In a flail mower, this shaft takes power from the engine's belt at one end and passes it to the rotor's belt at the other. It turns at 3,050 rpm and carries 24 N m.

- Two bearings with 25 mm bore. Their inner rings are 34.1 mm long, and the faces that look toward each other are 213.7 mm apart.
- Outside each ring sits a pulley, 36 mm long, 25 mm bore, with a keyway for an 8 × 7 × 25 mm key.
- Each belt pulls with up to 1.1 kN, 39 mm outside its bearing's middle.
- Ring and pulley must be held endwise at both ends, and a mechanic must be able to free them with hand tools.
- Between the bearings the shaft passes a 40 mm hole.
- Dust, wet grass, shock from stumps. 200 a year.

Each end carries a ring and a pulley in a row, so I let one bolt clamp both against a shoulder. The middle of the shaft is 30 mm thick and 213.7 mm long, which puts the two shoulders exactly at the rings. It still clears the 40 mm hole.

The journals are 24.98 mm and 69.6 mm long. Ring and pulley together measure 70.1 mm, so the bolt's washer presses on the pulley and not on the shaft's end. Each end has an M10 thread, 25 mm deep.

Bending at a bearing is 1,100 N × 39 mm = 43 N m, or 28 MPa on 25 mm. Turned C45 has ample reserve for shock. The keys press with 24,000 / 12.5 / (17 × 3) = 38 MPa. Their seats are milled 4 mm deep, on the same side of the shaft.

The model, in FreeCAD:

```python
"""Countershaft."""

import FreeCAD as App
import Part
from FreeCAD import Vector

PITCH = {3: 0.5, 4: 0.7, 6: 1, 8: 1.25, 10: 1.5, 12: 1.75, 16: 2}
LEAD_IN = 0.5
SHAFT_D, SHAFT_FIT = 25, 24.98  # h7 in UCF205 inserts and in hubs
KEY_W = 8
KEY_H = 7
KEY_L = 25
KEY_SINK = 4
KEY_FROM_END = 17
END_THREAD = (10, 25)  # diameter and depth in shaft and axle ends
UCF_I = 16
UCF_B = 34.1
UCF_SHORT = 14.3
UNIT_FOOT = UCF_I - UCF_SHORT
UNIT_HIGH = UNIT_FOOT + UCF_B
HEAD_X = 463
END_T = 5
ENGINE_X = 150
CRANK_COLLAR = 7
PULLEY_L = 36
GROOVE_STEP = 15.88
GROOVE_FIRST = 11
ENGINE_PULLEY_L = 23
TWIN = (GROOVE_FIRST, GROOVE_FIRST + GROOVE_STEP)
CLUTCH_X, CLUTCH_PULLEY = ENGINE_X + CRANK_COLLAR + ENGINE_PULLEY_L, 23  # from the clutch's inner end to the middle of its belt
MAIN_BELT_X = CLUTCH_X + CLUTCH_PULLEY
INNER_PULLEY_X = MAIN_BELT_X + sum(TWIN) / 2
OUTER_PULLEY_X = HEAD_X + END_T + UNIT_HIGH
SHAFT_START, SHAFT_END = INNER_PULLEY_X - PULLEY_L + LEAD_IN, OUTER_PULLEY_X + PULLEY_L - LEAD_IN
COUNTERSHAFT_D = 30


def flipped(shape, z):
    """The shape turned upside down, with its z = 0 moved to z."""
    return shape.rotated(Vector(0, 0, 0), Vector(1, 0, 0), 180).translated(Vector(0, 0, z))


def blind_thread(diameter, depth):
    """A tapped hole from z = 0 downward, with its run-out and the drill's point."""
    core, drilled = diameter - PITCH[diameter], depth + 3 * PITCH[diameter]
    down = Vector(0, 0, -1)
    thread = Part.makeCylinder(diameter / 2, depth, Vector(0, 0, 0), down)
    drill = Part.makeCylinder(core / 2, drilled, Vector(0, 0, 0), down)
    point = Part.makeCone(core / 2, 0, 0.3 * core, Vector(0, 0, -drilled), down)
    return thread.multiFuse([drill, point]).removeSplitter()


def shaft_keyway(z, length=KEY_L):
    """Where a key lies on a shaft along z: in its +x side."""
    x, r = SHAFT_D / 2 - KEY_SINK, KEY_W / 2
    end = (length + 0.2) / 2
    low, high = z - end + r, z + end - r
    a, b = Vector(x, -r, low), Vector(x, -r, high)
    c, d = Vector(x, r, high), Vector(x, r, low)
    slot = Part.Wire([
        Part.LineSegment(a, b).toShape(),
        Part.Arc(b, Vector(x, 0, z + end), c).toShape(),
        Part.LineSegment(c, d).toShape(),
        Part.Arc(d, Vector(x, 0, z - end), a).toShape(),
    ])
    return Part.Face(slot).extrude(Vector(KEY_H, 0, 0))


COUNTERSHAFT_L, COUNTERSHAFT_JOURNAL = SHAFT_END - SHAFT_START, UCF_B + PULLEY_L - LEAD_IN

lead_in = Part.makeCone(SHAFT_FIT / 2 - LEAD_IN, SHAFT_FIT / 2, LEAD_IN)
journal = Part.makeCylinder(SHAFT_FIT / 2, COUNTERSHAFT_JOURNAL - LEAD_IN, Vector(0, 0, LEAD_IN))
shaft = Part.makeCylinder(COUNTERSHAFT_D / 2, COUNTERSHAFT_L - 2 * COUNTERSHAFT_JOURNAL, Vector(0, 0, COUNTERSHAFT_JOURNAL))
shaft = shaft.multiFuse([
    journal,
    lead_in,
    flipped(journal, COUNTERSHAFT_L),
    flipped(lead_in, COUNTERSHAFT_L),
]).removeSplitter()

tapped = blind_thread(*END_THREAD)
shaft = shaft.cut(tapped.translated(Vector(0, 0, COUNTERSHAFT_L)))
shaft = shaft.cut(flipped(tapped, 0))
for z in (KEY_FROM_END, COUNTERSHAFT_L - KEY_FROM_END):
    shaft = shaft.cut(shaft_keyway(z))

result = shaft.removeSplitter()
Part.show(result)
```
